A cross frame stands in a UAV's foam fuselage behind the wing tubes. It stiffens the shell and keeps damp cooling air, which blows in the bay behind, away from the electronics ahead. Datum: x from the centreline, left positive; z up from the ground line.

- It stands in a wall groove 3.2 mm wide. The groove's floor is an oval, about 63 mm to each side at z 174, with its lowest point at z 91. A hatch closes the top from about z 217.4.
- Side frames, 3 thick, meet it at x ±42.5 with tabs 18 high at z 145 and 185.
- Floors, 3 thick, meet it with tabs 18 wide at (0, 122.5) and (−20, 151.5).
- Leads pass: two of 4 mm, 7.2 apart, at (18, 158); three of 2 mm side by side at (0, 178); one of 2 mm at (4, 106). Their plugs must pass too.
- In a 3 g turn the side frames lift it with 39 N in all.
- Yearly need: 600.

A flat plate with accurate slots does both jobs, so I laser-cut it from 3 mm birch plywood. The outline follows the groove's floor all round. The frame is thus glued 2 mm deep into both walls and spreads its 39 N along them instead of pressing on one spot of foam.

Side frames and floors plug into slots 0.2 mm larger than their tabs. These set the box square before the glue hardens.

As the plate is also a baffle, I cut no lightening holes. The leads get only what their plugs need: 16 × 7 mm for the power pair and 12 × 5 mm for each signal opening, with rounded corners. Round the leads, these three openings still leave about 180 mm² free, and damp air would blow through to the electronics. I therefore have each packed with soft closed-cell foam once its leads are in. The foam is pulled out when a plug has to pass, and must be back in before the aircraft flies. The top is cut straight at z 217, about 0.4 mm under the hatch.

The part in FreeCAD (millimetres):

```python
"""Rear frame. It is the baffle ahead of the cooling air: its slots only pass the plugs of the leads.
Soft closed-cell foam is packed round the leads once they are in.

Drawn lying flat: its y is the height z above the ground line, and its thickness runs forward from the rear face.
In POD_ROWS and FRAME_Y, y runs aft from the nose.
"""

import math
import FreeCAD as App
import Part
from FreeCAD import Vector

PLY = 3
PLAY = 0.2
WALL = 6
GROOVE = 2  # depth of the frames' grooves in the wall
POD_ROWS = [  # y, half width, top, bottom, widest line, fullness above, below
    (0, 0, 160, 160, 160, 2.1, 2.3),
    (12, 23, 186, 134, 160, 2.1, 2.3),
    (45, 45, 209, 107, 160, 2.1, 2.3),
    (100, 68, 230, 81, 160, 2.1, 2.35),
    (180, 86, 249, 62, 162, 2.1, 2.35),
    (280, 95, 257, 55, 165, 2.1, 2.35),
    (380, 94, 258, 58, 168, 2.1, 2.35),
    (480, 88, 256, 63, 170, 2.1, 2.35),
    (580, 79, 252, 72, 172, 2.1, 2.35),
    (690, 68, 245, 85, 174, 2.1, 2.35),
    (790, 58, 235, 102, 176, 2.1, 2.35),
    (880, 50, 223, 121, 177, 2.2, 2.3),
    (970, 40, 210, 143, 177, 2.5, 2.15),
    (1040, 32, 201, 157, 177, 2.9, 2.1),
]
SEAT_Z = 228
FLOOR_Z = 121
FRAME_Y = (501, 700)
SIDE_X = 41
SIDE_TABS = [145, 185]
TAB = 18
ESC_Z = 150
ESC_X = 18
VIDEO_AT = (-20, 745)
ESC_LEVEL = ESC_Z + PLY + 5
SIGNAL_LEVEL, VIDEO_LEAD = 178, (4, 106)  # where the leads to the tail and to the video transmitter pass the rear frame


def between(rows, at, warp=lambda v: v):
    """The row at this station, on smooth curves through the rows."""
    keys, u = [warp(r[0]) for r in rows], warp(at)
    k = max(0, min(sum(key <= u for key in keys) - 1, len(rows) - 2))
    step = keys[k + 1] - keys[k]
    t = (u - keys[k]) / step

    def slope(i, c):
        sides = [((rows[j + 1][c] - rows[j][c]) / (keys[j + 1] - keys[j]), keys[j + 1] - keys[j]) for j in (i - 1, i) if 0 <= j < len(rows) - 1]
        (p, a), (q, b) = sides[0], sides[-1]
        return (p * b + q * a) / (a + b)

    return [(1 + 2 * t) * (1 - t) ** 2 * rows[k][c] + t * t * (3 - 2 * t) * rows[k + 1][c]
            + step * t * (1 - t) * ((1 - t) * slope(k, c) - t * slope(k + 1, c)) for c in range(1, len(rows[0]))]


def curve(points, closed=False):
    spline = Part.BSplineCurve()
    spline.interpolate(Points=points, PeriodicFlag=closed, Parameters=[float(k) for k in range(len(points) + closed)])
    return spline.toShape()


def oval(turn, power):
    """A point of the unit oval; power 2 is a circle, 4 nearly square."""
    c, s = math.cos(turn), math.sin(turn)
    r = (abs(c) ** power + abs(s) ** power) ** (-1 / power)
    return r * c, r * s


def pod_row(y):
    return between(POD_ROWS, y, math.sqrt)


def pod_point(y, turn, inset=0):
    """A point of the skin, or so far inside it."""
    def skin(y, turn):
        half, top, bottom, mid, above, below = pod_row(y)
        upper = math.sin(turn) > 0
        c, s = oval(turn, above if upper else below)
        return Vector(half * c, y, mid + s * (top - mid if upper else mid - bottom))

    here = skin(y, turn)
    if not inset:
        return here
    around = skin(y, turn + 0.01) - skin(y, turn - 0.01)
    out = Vector(around.z, 0, -around.x)
    out.normalize()
    return here - out * (inset * math.hypot(1, (skin(y + 0.5, turn) - here).dot(out) / 0.5))


def pod_ring(y, inset=0):
    return [pod_point(y, -math.pi / 2 + (k + 0.5) * math.pi / 14, inset) for k in range(28)]


WIDE = 115


def frame_outline(y):
    """A former's outline in its own plane: the fuselage's section at the floor of its groove."""
    ring = [Vector(p.x, p.z, 0) for p in pod_ring(y + PLY / 2, WALL - GROOVE)]
    return Part.Face(Part.Wire([curve(ring[14:] + ring[:14], True)]))


FRAME_TOP = SEAT_Z, 217


def window(wide, high, radius=0):
    block = Part.makeBox(wide, high, PLY, Vector(-wide / 2, -high / 2, 0))
    if radius:
        corners = [e for e in block.Edges if e.BoundBox.ZLength > PLY / 2]
        block = block.makeFillet(radius, corners)
    return block


FLOOR_MID, SIDE_MID = FLOOR_Z + PLY / 2, SIDE_X + PLY / 2
SIDE_SLOTS = window(PLY + PLAY, TAB + PLAY), [(s * SIDE_MID, z) for s in (1, -1) for z in SIDE_TABS]
FLOOR_SLOT = window(TAB + PLAY, PLY + PLAY)
outline = frame_outline(FRAME_Y[1])
holes = [
    SIDE_SLOTS,
    (FLOOR_SLOT, [(0, FLOOR_MID), (VIDEO_AT[0], ESC_Z + PLY / 2)]),
    (window(16, 7, 3), [(ESC_X, ESC_LEVEL)]),
    (window(12, 5, 2), [(0, SIGNAL_LEVEL), VIDEO_LEAD]),
]

plate = outline.extrude(Vector(0, 0, PLY))
plate = plate.common(Part.makeBox(2 * WIDE, FRAME_TOP[1], PLY, Vector(-WIDE, 0, 0)))
for shape, places in holes:
    for x, y in places:
        plate = plate.cut(shape.translated(Vector(x, y, 0)))

result = plate
Part.show(result)
```
